Fuses and circuit boards sit inside a robot's closed body, and a fitter must reach them through an opening in its side wall. This part closes that opening against damp and splashes. The opening is 200 x 72 mm with 8 mm corners. From its centre, the wall has M4 threads at 0 and ±107.5 mm along its length, each at ±43.5 mm in height; the wall itself ends 62 mm below and 70 mm above the centre. A foam gasket, 1.5 mm thick when free and 1 mm when squeezed, lies between. The only load is the gasket's pressure. Yearly need: 40.

This is a flat cover that must press evenly on foam and come off with one key. I cut it by laser from 1.9 mm 5052-H32 sheet, which stands damp air without paint. No bend is needed.

It overlaps the opening by 14 mm all round, so it measures 228 x 100 mm. The screws stand 7.5 mm outside the opening, which leaves 6.5 mm from their middles to the cover's edge and foam on both sides of each screw. The overlap also stays clear of the wall's upper and lower edges, by 12 mm at the nearer one.

Six 4.5 mm holes match the threads. The middle pair halves the long span to 107.5 mm, where a thin sheet would otherwise bow away from the gasket. Corners of 8 mm leave no point for the hand that lifts it out. The laser leaves the edges sharp, so outline and holes are deburred on both faces.

CAD program (build123d, mm):

```python
"""Hatch over the opening to fuses and boards. x runs along the wall and y up from the wall's lower edge; the opening's centre lies at (-20, 62)."""

import math
from collections import namedtuple
from build123d import *

THIN_SHEET = 1.9
WINDOW = ((-120, 80), (26, 98))
HATCH_RIM = 14
HATCH_SCREW = 7.5
CLEARANCE = {2: 2.4, 2.5: 2.9, 3: 3.4, 4: 4.5, 5: 5.5, 6: 6.6}
DOWN = (0, 0, -1)
Drilling = namedtuple("Drilling", "at along d depth tap thread pitch sink ream point", defaults=(0, 0, 0, 0, False, True))


def plain(at, along, d, depth, sink=0, ream=False, point=True):
    return Drilling(Vector(at), Vector(along).normalized(), d, depth, sink=sink, ream=ream, point=point)


def outline(points):
    """Corners (a, b), (a, b, chamfer) or (a, b, -radius) as a list of (point, middle of the arc that leads to it, or None)."""
    path = []
    for before, corner, after in zip([points[-1], *points], points, [*points[1:], points[0]]):
        p, size = Vector(*corner[:2]), corner[2] if len(corner) > 2 else 0
        back, on = (Vector(*before[:2]) - p).normalized(), (Vector(*after[:2]) - p).normalized()
        half = math.radians(back.get_angle(on)) / 2
        if size > 0:
            path += [(p + back * size, None), (p + on * size, None)]
        elif size < 0:
            leg = -size / math.tan(half)
            path += [(p + back * leg, None), (p + on * leg, p + (back + on).normalized() * (size - size / math.sin(half)))]
        else:
            path.append((p, None))
    return path


def drawn(points, plane=Plane.XY):
    """The face within these corners."""
    path = outline(points)
    with BuildSketch(plane) as sketch:
        with BuildLine():
            for (start, _), (end, middle) in zip([path[-1], *path], path):
                if middle is not None:
                    ThreePointArc(start, middle, end)
                elif (end - start).length > 1e-6:
                    Line(start, end)
        make_face()
    return sketch.sketch


def raised(points, z0, z1, plane=Plane.XY, mode=Mode.ADD):
    """Extrudes an outline between two levels of a plane."""
    extrude(drawn(points, plane.offset(z0)), z1 - z0, dir=plane.z_dir, mode=mode)


def oblong(a, b, radius=0):
    return [(a[0], b[0], -radius), (a[1], b[0], -radius), (a[1], b[1], -radius), (a[0], b[1], -radius)]


def drill(holes):
    """Cuts holes as the tools leave them; threads are plain, at their major diameter."""
    tools = []
    for h in holes:
        r, mouth = h.d / 2, (h.tap or h.d) / 2
        top = [(0, -0.5), (h.sink / 2, -0.5), (h.sink / 2, 0), (mouth, h.sink / 2 - mouth)] if h.sink else [(0, -0.5), (mouth, -0.5)]
        thread = [(mouth, h.thread), (r, h.thread)] if h.tap else []
        section = [*top, *thread, (r, h.depth), (0, h.depth + 0.6 * r * h.point)]
        face = Face(Wire.make_polygon([(a, 0, b) for a, b in section]))
        tools.append(Plane(h.at, z_dir=h.along).location * Solid.revolve(face, 360, Axis.Z))
    add(tools, mode=Mode.SUBTRACT)


def plate(points, thickness, holes=(), windows=()):
    """A flat piece on z = 0: holes are (x, y, d), windows are outlines."""
    with BuildPart() as part:
        raised(points, 0, thickness)
        for window in windows:
            raised(window, 0, thickness, mode=Mode.SUBTRACT)
        if holes:
            drill([h if isinstance(h, Drilling) else plain((h[0], h[1], thickness), DOWN, h[2], thickness + 1) for h in holes])
    return part.part


def sized(spots, d):
    return [(x, y, d) for x, y in spots]


HATCH_SCREWS = [(y, z) for y in (WINDOW[0][0] - HATCH_SCREW, sum(WINDOW[0]) / 2, WINDOW[0][1] + HATCH_SCREW) for z in (WINDOW[1][0] - HATCH_SCREW, WINDOW[1][1] + HATCH_SCREW)]


def window(margin=0):
    return oblong(*((a - margin, b + margin) for a, b in WINDOW), 8)


result = plate(window(HATCH_RIM), THIN_SHEET, sized(HATCH_SCREWS, CLEARANCE[4]))
```
